- Closes the cleaning opening in the upright rear wall of a hydraulic oil tank.
- Datum: the middle of the opening, which is 160 mm wide and 200 mm high.
- The wall is 8 mm thick, with eight M6 threads: at the corners and side middles of a rectangle 188 × 228 mm.
- A flat rubber gasket, 2 mm thick, lies between.
- M6 × 16 hexagon screws are to be used; they should not stick out into the tank. Their threads go right through the wall, so they are set with medium thread lock, which also seals them against the oil.
- Oil stands up to 250 mm above the opening's lower edge, without pressure.
- Warm oil inside, rain outside; opened for cleaning.
- Two a year.

The oil hardly loads this plate: 250 mm of head is about 2 kPa, or less than 70 N over the whole opening. What matters is that the gasket is pressed evenly between screws that stand up to 114 mm apart. Thin sheet would bow there and weep, so the cover is 6 mm thick.

That thickness also suits the screws: 6 mm of cover, 2 mm of gasket and 8 mm of wall make 16 mm, so they end flush inside the tank.

It is a flat laser-cut blank of S235, 216 × 256 mm, which laps the opening by 28 mm all round. The screw holes lie in the middle of that lap, 14 mm from the edge, with gasket on both sides of them. They are 6.6 mm wide, and the corners are rounded to 14 mm. Nothing needs folding or machining.

The part in build123d (millimetres):

```python
"""Tank cover."""

from build123d import *

CLEAR = {3: 3.4, 4: 4.5, 5: 5.5, 6: 6.6, 8: 9, 10: 11, 12: 13.5, 14: 15.5}
PLATE_T = 12
HATCH = (160, 200)
HATCH_LAP = 28
DISC_T = 6
UP = (0, 0, 1)
CUT = Mode.SUBTRACT


def length(span):
    return span[1] - span[0]


def across(width):
    return -width / 2, width / 2


def outline(*corners, on=Plane.XY):
    """A sketch through corners (u, v) or (u, v, radius)."""
    with BuildSketch(on) as sketch:
        Polygon(*[c[:2] for c in corners], align=None)
        for u, v, *radius in corners:
            if radius and radius[0]:
                fillet(sketch.vertices().sort_by_distance((u, v, 0))[0], radius[0])
    return sketch.sketch


def oblong(u, v, r=0, on=Plane.XY):
    """A rectangular sketch over the spans u and v."""
    return outline((u[0], v[0], r), (u[1], v[0], r), (u[1], v[1], r), (u[0], v[1], r), on=on)


def block(x, y, z, r=0, mode=Mode.ADD):
    """Feature: a block over three spans, its upright edges rounded."""
    extrude(oblong(x, y, r, on=Plane.XY.offset(z[0])), amount=length(z), mode=mode)


def holes(d, points, way=UP, depth=PLATE_T):
    """Feature: holes from these points along way."""
    with Locations(*[Plane(Vector(*p), z_dir=way) for p in points]):
        Cylinder(d / 2, depth, align=(Align.CENTER, Align.CENTER, Align.MIN), mode=CUT)


def hatch_bolts():
    return [(u * (HATCH[0] + HATCH_LAP) / 2, v * (HATCH[1] + HATCH_LAP) / 2) for u in (-1, 0, 1) for v in (-1, 0, 1) if u or v]


def hatch_face(t):
    """Feature: the outline and screw holes of the cleaning cover."""
    block(across(HATCH[0] + 2 * HATCH_LAP), across(HATCH[1] + 2 * HATCH_LAP), (0, t), HATCH_LAP / 2)
    holes(CLEAR[6], hatch_bolts())


with BuildPart() as cover:
    hatch_face(DISC_T)

result = cover.part
```
